Each of the two poles of a battery cell needs a part on top of the lid that holds its post up against a squeezed seal and keeps it from turning. The cell is made 2,000,000 times a year, so 4,000,000 are needed.

Heights are from the post's shoulder, on its axis:

- Post: aluminium, shoulder 20 mm across, above it a spigot of 18.96 mm. The joint must be permanent and carry 5 N·m.
- A busbar lies at +2.9. The part and any weld bead must stay at least 0.5 mm below it.
- A glass-filled plastic collar is moulded round the part afterwards: an octagon 26 mm across flats, corners cut by 6 mm, from -0.8 upwards. At least 0.6 mm of plastic must remain at the sides.
- The 5 N·m has to pass into that plastic.

Twist has to go from a round post into plastic, so the outline is an octagon, 24.4 mm across flats, parallel to the collar and 0.8 mm inside it. Four half-round notches add to the grip. They are 4 mm wide, 0.6 mm deep, and cut into the underside at the corner flats, where the plastic runs in. Alone they would bear 5,000 / 12.2 mm / 5.6 mm2 = 73 MPa, and the octagon takes a share.

The part is 2 mm aluminium 3003, blanked, coined and pierced. It welds to the post, and its top lies 0.9 mm below the busbar.

The 19 mm hole has 0.02 mm of play a side on the spigot for a laser ring weld. A conical recess round its top, 21.5 mm across and 0.2 mm deep, keeps the bead below the face. A small chamfer under the hole clears the root of the shoulder, so the plate seats flat.

CAD program (build123d, mm):

```python
"""Terminal plate."""

from build123d import *

COIN = 0.6
COLLAR_AF = 26
COLLAR_CUT = 6
COLLAR_RIM = 0.8
COLLAR_R = 0.6
POST_D = 19
BEAD_D = 21.5
PLATE_T = 2
BEAD_H = 0.2
KEY_D = 4
KEY_CIRCLE = 26
POST_R = 0.3


def octagon(grow=0):
    """The collar in plan."""
    with BuildSketch() as plan:
        Rectangle(COLLAR_AF, COLLAR_AF)
        chamfer(plan.vertices(), COLLAR_CUT)
        if grow:
            offset(amount=grow, kind=Kind.INTERSECTION)
        fillet(plan.vertices(), COLLAR_R)
    return plan.sketch


with BuildPart() as plate:
    extrude(octagon(-COLLAR_RIM), PLATE_T)
    with BuildSketch():  # notches that the collar fills, against turning
        with PolarLocations(KEY_CIRCLE / 2, 4, 45):
            Circle(KEY_D / 2)
    extrude(amount=COIN, mode=Mode.SUBTRACT)
    with Locations(Plane.YX):  # clears the root of the post's shoulder
        CounterSinkHole(POST_D / 2, POST_D / 2 + POST_R / 2, counter_sink_angle=90)
    with Locations((0, 0, PLATE_T - BEAD_H / 2)):  # keeps the ring weld below the plate's face
        Cone(POST_D / 2, BEAD_D / 2, BEAD_H, mode=Mode.SUBTRACT)

result = plate.part
```
